One wheel in a servo's gear train has to turn around a fixed post that holds its own axle. Heights are from the deck that the post stands on: the post is 7 mm across up to 3.1 mm and 4.2 mm across up to 5.9 mm. The wheel is driven 53:11 by an 11-tooth, module 0.3 pinion at 9.6 mm centres, toothed from 1.26 to 3.55 mm; above 3.65 mm a 6.9 mm pinion takes its place on that axis, and below 1.26 mm there is a 15.4 mm wheel. It passes 0.10 N·m at stall to a steel pinion on its own axis, whose 4.56 mm toothed spigot starts at 6.0 mm and is 2.2 mm long, and nothing may rise above 8.7 mm; 100,000 a year.

The teeth must run low, between 1.26 and 3.65 mm, while the spigot sits above 6 mm with the post in between. That makes the wheel a hat: a thin toothed rim at the bottom, a hollow body over the post and a thick crown for the spigot.

I turn it from brass C360 bar, with rim, hollow and bore in one chucking so that they run true to each other, then hob the rim. The rim is 1.3 mm thick. Its load is only 0.10 N·m / 7.95 mm, or 13 N.

The hollow is 7.5 mm across and clears the post by 0.25 mm all round. With a 10 mm outside, the hat's wall is 1.25 mm. The crown is 2.1 mm thick, which gives the spigot's stub teeth nearly their full length to bite into the 4.5 mm bore. The spigot ends 0.1 mm below the crown's underside, so the steel pinion rests on the post and the wheel doesn't rub.

The model, in CadQuery:

```python
"""Second wheel. Hat-shaped, to stand over the post. z = 0 is the rim's underside, 1.8 mm above the deck."""

import math
import cadquery as cq

MESH_2 = (0.3, 11, 53, 9.6, 0.06)
PRESSURE_ANGLE = 20
PINION_SHIFT = 0.4
WHEEL_D_MAX = 17.4  # has no effect here: this wheel is 16.26 across its tips


def involute(angle):
    return math.tan(angle) - angle


def wheel_cut(mesh):
    """Module, teeth, shift and backlash. The wheel takes the shift that the centre distance leaves."""
    module, pinion_teeth, wheel_teeth, distance, backlash = mesh
    alpha, mean_teeth = math.radians(PRESSURE_ANGLE), (pinion_teeth + wheel_teeth) / 2
    working = math.acos(module * mean_teeth * math.cos(alpha) / distance)
    return module, wheel_teeth, round((involute(working) - involute(alpha)) * mean_teeth / math.tan(alpha) - PINION_SHIFT, 2), backlash


def tip_d(cut):
    return min(cut[0] * (cut[1] + 2 + 2 * cut[2]), WHEEL_D_MAX)


FINE_LEAD_IN = 0.15  # the finer one where the wall or the length has no room for more
WHEEL_2_T = 1.3
WHEEL_2_BORE = 4.5
HAT_D, HAT_H, HAT_ROOM_D, HAT_CROWN, HAT_CHAMFER = 10, 6.4, 7.5, 2.1, 0.3


def teeth(z, cut):
    """Involute teeth at height z, the first one on +X."""
    module, count, shift, backlash = cut
    pitch_r, alpha = module * count / 2, math.radians(PRESSURE_ANGLE)
    base_r, tip_r, root_r = pitch_r * math.cos(alpha), tip_d(cut) / 2, pitch_r - module * (1.25 - shift)
    thick = module * (math.pi / 2 + 2 * shift * math.tan(alpha)) - backlash

    def flank(r, tooth, side):
        roll = math.acos(min(base_r / r, 1))
        a = 2 * math.pi * tooth / count + side * (thick / 2 / pitch_r + involute(alpha) - involute(roll))
        return r * math.cos(a), r * math.sin(a)

    start_r = max(base_r, root_r)
    mid_r = (start_r + tip_r) / 2
    plan = cq.Workplane("XY", origin=(0, 0, z)).moveTo(*flank(root_r, 0, -1))
    for k in range(count):
        if start_r > root_r:
            plan = plan.lineTo(*flank(start_r, k, -1))
        plan = (
            plan.threePointArc(flank(mid_r, k, -1), flank(tip_r, k, -1))
            .threePointArc(flank(tip_r, k, 0), flank(tip_r, k, 1))
            .threePointArc(flank(mid_r, k, 1), flank(start_r, k, 1))
        )
        if start_r > root_r:
            plan = plan.lineTo(*flank(root_r, k, 1))
        plan = plan.threePointArc(flank(root_r, k + 0.5, 0), flank(root_r, k + 1, -1))
    return plan.close()


hat = cq.Workplane("XY").circle(HAT_D / 2).extrude(HAT_H).faces(">Z").edges().chamfer(HAT_CHAMFER)
room = cq.Workplane("XY").circle(HAT_ROOM_D / 2).extrude(HAT_H - HAT_CROWN)

wheel = (
    teeth(0, wheel_cut(MESH_2))
    .extrude(WHEEL_2_T)
    .union(hat)
    .cut(room)
    .faces(">Z")
    .workplane(origin=(0, 0, HAT_H))
    .hole(WHEEL_2_BORE)
    .faces(">Z")
    .edges(cq.selectors.RadiusNthSelector(0))
    .chamfer(FINE_LEAD_IN)
)

result = wheel
```
